This part is the mouth of a suction pool cleaner. It stands on the floor, lets the water in, carries a loose disc and takes knocks.

Datum: floor, and the disc's axis; x points forward. The body ends in a flat eight-sided flange, 3.4 mm thick, 2.8 at the flanks, underside at height 21. Its corners (x, y) are (-62.6, ±20), (-22.8, ±54.9), (19.8, ±54.9) and (53.5, ±24.7). A chamfer 1.6 mm wide and 1.9 mm high runs round its lower edge. The body's tube leans forward over the front edge. The flange must go in by hand and stay.

The soft disc has a 93.2 mm hole and a rim 2.5 mm thick, whose underside runs at height 10. Outside the rim the disc's top slopes down, from height 12.5 at radius 53 to 9 at radius 67. It must turn freely, not ride up, and go on from below.

Flow is 4 to 6 m³/h with grit up to 8 mm. The hose lifts the body with up to 42 N. Chlorinated water, vinyl floors. Yearly need: 30,000.

A snap that goes on by hand, knocks and a vinyl floor all ask for something soft but firm: polyether TPU, Shore 90 A, injection moulded.

Seven pads, 45 degrees apart, hold the mouth 10 mm off the floor, so 8 mm grit passes until they have worn by 2 mm. The eighth place, at the tail, is left open as a wide channel. Each pad has a ledge out to radius 51 for the disc's rim. A collar 3.3 mm above the ledge leaves the rim 0.8 mm of play, and the pads' backs slope so that the disc can be pushed over them. Windows above the ledges let the mould reach them without slides.

The body's flange lies in a pocket. A lip reaches 2.8 mm over it on seven sides and presses it by 0.4 mm; the front stays free for the tube. A 35 degree ramp leads the flange in. The bumper is hollow underneath.

CAD program (build123d, mm):

```python
"""Foot."""

import math
from build123d import *

DRAFT = 0.6
SLOPE = math.tan(math.radians(DRAFT))
RIB_SLOPE = math.tan(math.radians(1))
DISC_RIM_R = 53
DISC_RIM_T = 2.5
BUMPER = [(-74, 25), (-27, 66), (24, 66), (68, 27)]
BUMPER_LOW, BUMPER_TOP, BUMPER_EDGE = 18, 27, 3
BUMPER_W = 14
FOOT_WALL, BUMPER_WALL, FOOT_RIB_T = 3, 2.4, 2  # the bumper is hollow underneath, with a rib at each corner
LIP_W, LIP_GRIP, LIP_LAND, LIP_RAMP = 3, 0.4, 0.3, 35  # the lip presses the body's flange down on seven sides
LUG_X, LUG_L, LUG_T, LUG_Z = 14, 17, 6, (10.2, 11.8)  # its underside follows the disc
SOLE_R, MOUTH_R, NECK_R = 51, 38, 46
CHANNEL_H = 10
GROOVE_PLAY, COLLAR_T = 0.8, 2.4  # over the disc's rim
PADS, PAD_PITCH, PAD_AT, PAD_R, PAD_DRAFT = 7, 45, 49, 9.5, 6  # the trailing channel is the wide one
GUSSET_T, GUSSET_R, GUSSET_ANGLES = 2.4, 58.5, (17, 28)  # they tie the neck to the bumper
PAD_EDGE = 1.5  # of the ledge that the disc's rim lies on
FLANGE_Z, FLANGE_T = 21, 3.4


def section(points, base=0):
    """Half section of a round piece from (radius, station) corners; the piece's origin lies at station base."""
    with BuildSketch(Plane.XZ) as half:
        with BuildLine():
            Polyline([(r, s - base) for r, s in points], close=True)
        make_face()
    return half.sketch


def rib(points, width, root, tip, base=0):
    """A narrow strip of a round section, centred on +x: width at station root, and thinning by its draft toward station tip."""
    reach = max(r for r, _ in points) + 1
    with BuildPart() as strip:
        revolve(section(points, base).rotate(Axis.Z, -30), Axis.Z, 60)
        with BuildSketch(Plane.YZ):
            over = math.copysign(1, tip - root)
            thin = width / 2 - abs(tip - root + 2 * over) * RIB_SLOPE
            Polygon((-width / 2, root - over - base), (width / 2, root - over - base), (thin, tip + over - base), (-thin, tip + over - base), align=None)
        extrude(amount=reach, both=True, mode=Mode.INTERSECT)
    return strip.part


def bumper_corners(insets):
    """Corners of one side of the bumper's outline, with its five edges from tail to nose each moved inward."""
    corners = [Vector(p) for p in ((BUMPER[0][0], 0), *BUMPER, (BUMPER[-1][0], 0))]
    ways = [(b - a).normalized() for a, b in zip(corners, corners[1:])]
    edges = [Axis(corner + way.rotate(Axis.Z, -90) * inset, way) for corner, way, inset in zip(corners, ways, insets)]
    return [(p.X, p.Y) for p in (a.intersect(b) for a, b in zip(edges, edges[1:]))]


def flange_corners(play):
    """The flange goes under the foot's lip on all sides but the nose, where the tube leans over it."""
    return bumper_corners([BUMPER_W - LIP_W * under + play for under in (1, 1, 1, 1, 0)])


def flange_top(z, side=1):
    """The flange's top falls with its draft toward the near (1) or the far (-1) side."""
    return Plane((0, 0, z), z_dir=(0, -side * SLOPE, 1))


def octagon(corners, z):
    with BuildSketch(Plane.XY.offset(z)) as outline:
        Polygon(*[(x, -y) for x, y in corners], *corners[::-1], align=None)
    return outline.sketch


def round_the_sole():
    return PolarLocations(0, PADS, -PAD_PITCH * (PADS - 1) / 2, PAD_PITCH * PADS)


def pad_window():
    """The opening over a pad's ledge, outside the neck; the body's flange covers it."""
    return rib([(NECK_R, CHANNEL_H), (SOLE_R, CHANNEL_H), (SOLE_R + 0.3, FLANGE_Z), (NECK_R - 0.2, FLANGE_Z)], 2 * PAD_R + 1, FLANGE_Z, CHANNEL_H)


def bumper_hollows():
    with BuildPart() as hollows:
        with BuildSketch(Plane.XY.offset(BUMPER_LOW)):
            add(octagon(bumper_corners([BUMPER_WALL] * 5), 0))
            add(octagon(flange_corners(-FOOT_WALL), 0), mode=Mode.SUBTRACT)
            for side in (1, -1):
                for x, y in BUMPER:
                    with Locations((x, side * y)):
                        Rectangle(3 * BUMPER_W, FOOT_RIB_T, rotation=math.degrees(math.atan2(side * y, x)), mode=Mode.SUBTRACT)
                with Locations((LUG_X, side * BUMPER[1][1])):
                    Rectangle(LUG_L + FOOT_RIB_T, 2 * BUMPER_W, mode=Mode.SUBTRACT)
        extrude(amount=BUMPER_TOP - BUMPER_WALL - BUMPER_LOW, taper=2)
    return hollows.part


pocket_top, collar = FLANGE_Z + FLANGE_T - LIP_GRIP, CHANNEL_H + DISC_RIM_T + GROOVE_PLAY
with BuildPart() as foot:
    # eight-sided bumper
    extrude(octagon(BUMPER, BUMPER_LOW), BUMPER_TOP - BUMPER_LOW, taper=1)
    fillet(foot.edges().group_by(Axis.Z)[-1], BUMPER_EDGE)
    add(bumper_hollows(), mode=Mode.SUBTRACT)
    # neck, and the collar over the disc's rim
    revolve(section([(0, CHANNEL_H), (NECK_R, CHANNEL_H), (NECK_R + 0.1, BUMPER_LOW), (0, BUMPER_LOW)]), Axis.Z)
    revolve(section([(SOLE_R - COLLAR_T, collar), (SOLE_R - 0.2, collar), (SOLE_R - 0.1, BUMPER_LOW), (SOLE_R - COLLAR_T - 0.1, BUMPER_LOW)]), Axis.Z)
    gusset = rib([(NECK_R - 1, collar), (DISC_RIM_R, collar), (GUSSET_R, BUMPER_LOW), (GUSSET_R, FLANGE_Z), (NECK_R - 1, FLANGE_Z)], GUSSET_T, FLANGE_Z, collar)
    for angle in GUSSET_ANGLES:
        with PolarLocations(0, PADS + 1, angle):
            add(gusset)
    # the water enters between the pads; the disc is led over their sloping backs, and lies on their ledges
    with BuildPart(mode=Mode.PRIVATE) as pad:
        with BuildSketch(Plane.XY.offset(CHANNEL_H)):
            with Locations((PAD_AT, 0)):
                Circle(PAD_R)
        extrude(amount=-CHANNEL_H, taper=PAD_DRAFT)
        revolve(section([(0, 0), (NECK_R, 0), (SOLE_R - 0.1, CHANNEL_H - PAD_EDGE), (SOLE_R, CHANNEL_H), (0, CHANNEL_H)]).rotate(Axis.Z, 180), Axis.Z, mode=Mode.INTERSECT)
    with round_the_sole():
        add(pad.part)
        add(pad_window(), mode=Mode.SUBTRACT)
    # lugs that keep the disc from riding up
    for side in (-1, 1):
        out = BUMPER[1][1] - 0.3
        with BuildPart():
            with BuildSketch(Plane.XY.offset(BUMPER_LOW)):
                with Locations((LUG_X, side * (out - LUG_T / 2))):
                    Rectangle(LUG_L, LUG_T)
            extrude(amount=CHANNEL_H - BUMPER_LOW, taper=1)
            split(bisect_by=Plane((0, side * out, LUG_Z[0]), z_dir=(0, side * (LUG_Z[1] - LUG_Z[0]), LUG_T)))
    # waterway, and the pocket whose lip holds the body's flange
    revolve(section([(0, CHANNEL_H), (MOUTH_R, CHANNEL_H), (MOUTH_R + 0.1, CHANNEL_H + FOOT_WALL - 0.8), (NECK_R - FOOT_WALL - 0.6, CHANNEL_H + FOOT_WALL - 0.6),
                     (NECK_R - FOOT_WALL, CHANNEL_H + FOOT_WALL), (NECK_R - FOOT_WALL + 0.2, FLANGE_Z), (0, FLANGE_Z)]), Axis.Z, mode=Mode.SUBTRACT)
    with BuildPart(mode=Mode.SUBTRACT):
        extrude(octagon(flange_corners(0), FLANGE_Z), FLANGE_T, taper=-DRAFT)
        for side in (1, -1):
            split(bisect_by=flange_top(pocket_top, side), keep=Keep.BOTTOM)
    opening, ramp = bumper_corners([BUMPER_W - 0.1] * 5), pocket_top + LIP_LAND
    extrude(octagon(opening, ramp), FLANGE_Z + 1 - ramp, mode=Mode.SUBTRACT)
    extrude(octagon(opening, ramp), BUMPER_TOP - ramp, taper=-LIP_RAMP, mode=Mode.SUBTRACT)

result = foot.part
```
